Cover for a buffer tank that runs at 100 V. Lifting it pulls two lead ends off their plugs, and it must keep fingers out until contact is broken. Measure from the middle of the tank and its rim.
- Rim: 182 x 112 mm, with a recess 69 mm wide and 8 mm deep in each long side. The walls lean inward by 1 degree going down.
- Plugs: at x = ±71, y = 6, with tips 21.5 mm above the rim.
- Lead ends: M12 x 1.5 spigots 5 mm long under an 18 mm flange, which seats 3 mm above the rim. Contact lasts for up to 18.8 mm of lift.
- Posts for the thumbs: 9 mm thick, 7.5 mm high, at x = ±82.5, y = 26.
- It must not seat back to front.
- Gas must escape, and bubbles should show through.
- Stay within 210 x 140 mm.
- 2,000 a year.

Contact can last 18.8 mm, so the cover needs a skirt that still overlaps the rim at that height. It is 22 mm deep in all with a 3 mm top, which gives 19 mm of overlap.

Tinted acrylic, injection moulded, lets the bubbles show. The skirt is 2.5 mm thick with 2 degrees of draft and follows the tank's recesses. It clears the rim by 0.8 mm at the ends and more along the sides. There is no gasket, so gas leaves round the rim. Over all it measures 190 x 122 mm.

The top is too thin for a 5 mm spigot, so an 18 mm boss thickens it round each M12 thread. Unscrewing cores form the threads. The posts pass through 10 mm holes.

Turned back to front, the threaded holes miss the plugs by 12 mm, and the lid rests on their tips without contact.

CAD program (FreeCAD, mm):

```python
"""Lid."""

import math

import FreeCAD as App
import Part
from FreeCAD import Vector

LID_L, LID_W, LID_H, LID_T, SKIRT_T, LID_DRAFT = 190, 122, 22, 3, 2.5, 2
NOTCH_W, NOTCH_D, NOTCH_SLANT = 55, 8.5, 3
PLUG_X, PLUG_Y = 71, 6
POST_X = 82.5
POST_Y = 26
POST_HOLE = 10
SPIGOT_D = 12
SPIGOT_L = 5
FLANGE_D = 18


def beyond(x, y, turn, inset):
    """The space outside a wall that passes through x, y at the lid's lower rim and leans inward."""
    block = Part.makeBox(400, 100, 100, Vector(-200, 0, -50))
    wall = App.Placement(Vector(x, y, -LID_H), App.Rotation(Vector(0, 0, 1), turn))
    lean = App.Placement(Vector(0, -inset, 0), App.Rotation(Vector(1, 0, 0), LID_DRAFT))
    return block.transformed((wall * lean).toMatrix())


def drafted(inset, top):
    """A prism that narrows upward, with a notch in each long side and sharp corners."""
    prism = Part.makeBox(LID_L + 20, LID_W + 20, LID_H + top,
                         Vector(-LID_L / 2 - 10, -LID_W / 2 - 10, -LID_H))
    for x, y, turn in ((0, LID_W / 2, 0), (-LID_L / 2, 0, 90),
                       (0, -LID_W / 2, 180), (LID_L / 2, 0, -90)):
        prism = prism.cut(beyond(x, y, turn, inset))

    slant = math.degrees(math.atan2(NOTCH_D, NOTCH_SLANT))
    notch = beyond(0, LID_W / 2 - NOTCH_D, 0, inset)
    notch = notch.common(beyond(NOTCH_W / 2, LID_W / 2, slant, inset))
    notch = notch.common(beyond(-NOTCH_W / 2, LID_W / 2, -slant, inset))
    prism = prism.cut(notch)
    prism = prism.cut(notch.rotated(Vector(0, 0, 0), Vector(0, 0, 1), 180))
    return prism.removeSplitter()


def uprights(part):
    """The straight upright edges, from the middle of the length outward."""
    edges = [e for e in part.Edges if e.BoundBox.ZLength > 1]
    return sorted(edges, key=lambda e: abs(e.CenterOfMass.x))


def lid_form(inset, top):
    """The lid's outside, or the room under it; the lid's top face lies at z = 0."""
    form = drafted(inset, top)
    corners = [e.CenterOfMass for e in uprights(form)]
    for group, radius in ((corners[:4], 2.5 + inset),
                          (corners[4:8], 4.5 - inset),
                          (corners[8:], 6.5 - inset)):
        edges = [e for e in form.Edges
                 if any((e.CenterOfMass - c).Length < 0.01 for c in group)]
        form = form.makeFillet(radius, edges)
    rim = [e for e in form.Edges if e.CenterOfMass.z > top - 0.01]
    return form.makeFillet(3.3 - inset, rim)


lid = lid_form(0, 0).cut(lid_form(SKIRT_T, -LID_T))

plugs = [Vector(x, PLUG_Y, -SPIGOT_L) for x in (-PLUG_X, PLUG_X)]
lid = lid.multiFuse([Part.makeCylinder(FLANGE_D / 2, SPIGOT_L, p) for p in plugs])  # threaded boss
lid = lid.removeSplitter()
for p in plugs:
    lid = lid.cut(Part.makeCylinder(SPIGOT_D / 2, SPIGOT_L, p))

# where the bosses meet the underside of the lid
roots = [e for e in lid.Edges
         if isinstance(e.Curve, Part.Circle)
         and abs(e.Curve.Radius - FLANGE_D / 2) < 0.01
         and abs(e.CenterOfMass.z + LID_T) < 0.01]
lid = lid.makeFillet(1, roots)

for x in (-POST_X, POST_X):
    lid = lid.cut(Part.makeCylinder(POST_HOLE / 2, LID_T, Vector(x, POST_Y, -LID_T)))

result = lid
Part.show(result)
```
